- Connects the end of a field coil to a plug, inside a moulded nylon post on a vacuum motor.
- Datum: the floor of the post's pocket. The pocket is 2.12 × 4.5 mm and 4.5 deep. Above it the post opens to 3.2 × 4.7 mm up to its top at 11.5.
- The coil's wire, 0.63 mm enamelled copper, already lies across the pocket in the thin direction, at 1.4, in a slit 1.1 mm wide.
- The wire is to be connected without stripping or soldering, by one push from above.
- A standard 2.8 × 0.5 mm push-on receptacle (DIN 46244 tab) plugs in from the top, and must not pull the part out again.
- Up to 6 A, with vibration.
- Four in each motor: 1.2 million a year.

One push has to do three jobs: cut the enamel, hold the wire and lock the part in its post. I fold it from 0.5 mm brass strip in a progressive die and tin it.

The foot is a channel, 4.4 by 2.2 mm, so it enters the 2.12 mm pocket 0.08 tight. Its web has a fork that opens at 1.3 mm to catch the wire and narrows to 0.45. That is 0.18 less than the wire, so both edges cut through the enamel into copper. The fork runs 2.8 mm up, well past the wire at 1.4. Saw-like teeth 0.3 mm deep along the free edges of the channel bite the nylon when a plug is pulled.

The web continues upward as the standard tab, 6.5 mm long, with bevelled tip and detent hole. It ends at 11, half a millimetre below the post's top. The 2.4 mm neck under the tab carries 6 A at 5 A/mm².

The model, in OpenSCAD:

```openscad
// Field terminal. A tab on a channel-shaped foot. Pushed into its post after winding, it takes the wire in its fork.

$fn = 96;

// push-on tab 2.8 x 0.5 with its detent hole, DIN 46244
BRASS = 0.5;
TAB_W = 2.8;
TAB_L = 6.5;
TAB_HOLE = 1.2;
TAB_HOLE_AT = 1.6;
TAB_BEVEL = 0.6;

// the terminal's foot
FOOT_W = 4.4;
FOOT_T = 2.2;
FOOT_H = 4.5;

FORK_W = 0.45;
FORK_H = 2.8;
FORK_MOUTH = 1.3;
TOOTH_L = 1.5;
TOOTH_H = 0.3;

eps = 0.01;

// A push-on tab from its shoulder at z = 0 to its bevelled tip.
module tab_blade() {
    rotate([90, 0, 90])
        linear_extrude(BRASS)
            difference() {
                polygon([
                    [-TAB_W / 2, 0],
                    [TAB_W / 2, 0],
                    [TAB_W / 2, TAB_L - TAB_BEVEL],
                    [TAB_W / 2 - TAB_BEVEL, TAB_L],
                    [-TAB_W / 2 + TAB_BEVEL, TAB_L],
                    [-TAB_W / 2, TAB_L - TAB_BEVEL]
                ]);
                translate([0, TAB_L - TAB_HOLE_AT])
                    circle(d = TAB_HOLE);
            }
}

FORK = [
    [-FORK_MOUTH / 2, 0],
    [-FORK_MOUTH / 2, -eps],
    [FORK_MOUTH / 2, -eps],
    [FORK_MOUTH / 2, 0],
    [FORK_W / 2, 0.8],
    [FORK_W / 2, FORK_H],
    [-FORK_W / 2, FORK_H],
    [-FORK_W / 2, 0.8]
];

// into the cheek's edge, and along it
TEETH = [
    [TOOTH_H, -eps],
    [TOOTH_H, 0],
    [0, TOOTH_L - 0.3],
    [-eps, TOOTH_L - 0.3],
    [-eps, TOOTH_L],
    [TOOTH_H, TOOTH_L],
    [0, 2 * TOOTH_L]
];

module channel() {
    linear_extrude(FOOT_H - 1)
        hull() {
            translate([-FOOT_T / 2, -FOOT_W / 2])
                square([FOOT_T - 2 * BRASS, FOOT_W]);
            for (side = [-1, 1])
                translate([FOOT_T / 2 - 2 * BRASS, side * (FOOT_W / 2 - 2 * BRASS)])
                    circle(r = 2 * BRASS);
        }
}

module inside() {
    translate([-BRASS - 1, 0, -eps])
        linear_extrude(FOOT_H - 1 + 2 * eps)
            offset(r = BRASS)
                square([FOOT_T + 2 - 2 * BRASS, FOOT_W - 4 * BRASS], center = true);
}

module web() {
    translate([FOOT_T / 2 - BRASS, -(FOOT_W - 4 * BRASS) / 2, 0])
        cube([BRASS, FOOT_W - 4 * BRASS, FOOT_H + eps]);
}

module fork() {
    rotate([90, 0, 90])
        linear_extrude(FOOT_T)
            polygon(FORK);
}

module teeth() {
    translate([-FOOT_T / 2, 0, 0])
        rotate([90, 0, 0])
            linear_extrude(2 * FOOT_W, center = true)
                polygon(concat(TEETH, [[-1, 2 * TOOTH_L], [-1, -eps]]));
}

module terminal() {
    difference() {
        union() {
            difference() {
                channel();
                inside();
            }
            web();
            translate([FOOT_T / 2 - BRASS, 0, FOOT_H])
                tab_blade();
        }
        fork();
        teeth();
    }
}

terminal();
```
